This plate closes the front of an RJ45 socket and frames the plug's way in. With x rearward from its front, y from the middle and z up, it covers a metal body 14.5 mm wide, z -7.8 to 8.2, whose front is at x = 1.3. The plug needs an opening 11.9 wide from z -4.3 to 2.5, then 6.3 wide down to -5.9 and 4.06 wide down to -6.75; metal shoulders beside that last step reach forward to x = 0.9. The body offers 1.42 mm holes at y ±5.2, z -6.1, to x = 3.7; a top recess 9.2 wide and 1.1 deep, to x = 4.7; side recesses 1.15 deep, z 3.1 to 4.7, to x = 3.5; and two passages, y 4.55 to 5.90 each side, z 4.70 to 6.42, leading to a rear-facing step at x = 8.5 above z 6.5. It must carry a 12 mm wide label, survive knocks from plugs, and be V-0. We need 1,000,000 a year, fitted by one push.

The face has to go on in one push and stay on, so I mould it with its own fasteners in black PC-ABS V0. The plate is 1.3 mm thick, thinned to 0.85 where the metal shoulders stand forward.

Two prongs hold the top. Each is 1.05 mm thick with a barb 0.65 high that catches behind the step at x = 8.5. On the way in the barb must sink about 0.64 mm over a length of 7.2, a strain of 3 x 1.05 x 0.64 / (2 x 7.2²) = 1.9%, which is acceptable for one assembly. Two 1.5 mm pegs, 0.08 tight in their holes, hold the lower corners, and chamfers lead them in.

The top and side tabs fill the body's recesses flush and locate the plate. The label lies in a field 12.6 x 3.0, sunk 0.2 mm. The mould parts at the back of the plate, and a slide from above frees the barbs.

CAD program (OpenSCAD, mm):

```openscad
// Face.

$fn = 96;

DRAFT = 0.5;
GAP = 0.05;
NOSE_W = 14.5;
NOSE_Z = [-7.8, 8.2];
NOSE_R = 0.5;
FACE_T = 1.3;
LABEL_W = 12.6;
LABEL_Z = [4.0, 7.0];
LABEL_DEPTH = 0.2;
TOP_TAB_W = 9.2;
TOP_TAB_END = 4.7;
TAB_T = 1.1;
SIDE_TAB_Z = [3.1, 4.7];
SIDE_TAB_END = 3.5;
// snap prongs of the face
PRONG_Y = [4.6, 5.85];
PRONG_Z = [5.35, 6.4];
PRONG_END = 9.55;
BARB = 0.65;
// hold the face's lower corners
PEG_Y = 5.2;
PEG_Z = -6.1;
PEG_D = 1.5;
PEG_END = 3.5;
PORT_W = 11.9;
PORT_Z = [-4.3, 2.5];
LATCH_WAY_W = 6.3;
LATCH_WAY_Z = -5.9;
// leaves a wall that fills under the notch
NOTCH_W = 4.06;
NOTCH_Z = -6.75;
SHOULDER_X = 0.9;
PLUG_STOP = 8.5;

half = NOSE_W / 2;
fit = GAP / 2;
eps = 0.01;

function across(size) = [-size / 2, size / 2];
function grown(span, by) = [span[0] - by, span[1] + by];

// A boss or pocket between limits. With draft it narrows from the first to the second limit of x.
module block(x, y, z, draft = 0) {
    inset = (x[1] - x[0]) * tan(draft);
    y_end = grown(y, -inset);
    z_end = grown(z, -inset);
    polyhedron(
        points = [
            [x[0], y[0], z[0]], [x[0], y[1], z[0]],
            [x[0], y[1], z[1]], [x[0], y[0], z[1]],
            [x[1], y_end[0], z_end[0]], [x[1], y_end[1], z_end[0]],
            [x[1], y_end[1], z_end[1]], [x[1], y_end[0], z_end[1]]
        ],
        faces = [
            [0, 1, 2, 3], [7, 6, 5, 4],
            [4, 5, 1, 0], [5, 6, 2, 1], [6, 7, 3, 2], [7, 4, 0, 3]
        ]
    );
}

// Plate with rounded corners and a rounded front edge.
module plate(r = NOSE_R + 0.1, edge = 0.3) {
    hull()
        for (y = [-half + r, half - r], z = [NOSE_Z[0] + r, NOSE_Z[1] - r])
            translate([0, y, z])
                rotate([0, 90, 0])
                    rotate_extrude()
                        polygon(concat(
                            [[0, FACE_T], [0, 0]],
                            [for (a = [-90:3.75:0])
                                [r - edge + edge * cos(a), edge + edge * sin(a)]],
                            [[r, FACE_T]]
                        ));
}

module peg(chamfer = 0.2) {
    length = PEG_END - FACE_T + eps;
    translate([FACE_T - eps, PEG_Y, PEG_Z])
        rotate([0, 90, 0])
            hull() {
                cylinder(d = PEG_D, h = length - chamfer);
                cylinder(d = PEG_D - 2 * chamfer, h = length);
            }
}

module side_tab() {
    block([FACE_T - eps, SIDE_TAB_END - fit], [half - TAB_T, half], grown(SIDE_TAB_Z, -fit));
}

module barb() {
    translate([0, (PRONG_Y[0] + PRONG_Y[1]) / 2, 0])
        rotate([90, 0, 0])
            linear_extrude(2 * 0.52, center = true)
                polygon([
                    [PLUG_STOP + fit, PRONG_Z[1] - 0.2],
                    [PRONG_END, PRONG_Z[1] - 0.2],
                    [PRONG_END, PRONG_Z[1] - 0.1],
                    [PLUG_STOP + 0.4, PRONG_Z[1] + BARB],
                    [PLUG_STOP + fit, PRONG_Z[1] + BARB]
                ]);
}

module prong() {
    block([FACE_T - eps, PRONG_END], PRONG_Y, PRONG_Z, DRAFT);
    barb();
}

module face() {
    through = [-eps, FACE_T + eps];

    difference() {
        plate();
        block(through, across(PORT_W), PORT_Z);
        block(through, across(LATCH_WAY_W), [LATCH_WAY_Z, 0]);
        block(through, across(NOTCH_W), [NOTCH_Z, 0]);
        block([-eps, LABEL_DEPTH], across(LABEL_W), LABEL_Z);
        block([SHOULDER_X - GAP, FACE_T + eps], across(LATCH_WAY_W + 2 * GAP),
              [NOTCH_Z, LATCH_WAY_Z]);
    }

    block([FACE_T - eps, TOP_TAB_END - fit], across(TOP_TAB_W - GAP),
          [NOSE_Z[1] - TAB_T + fit, NOSE_Z[1]], DRAFT);

    for (side = [0, 1])
        mirror([0, side, 0]) {
            peg();
            side_tab();
            prong();
        }
}

face();
```
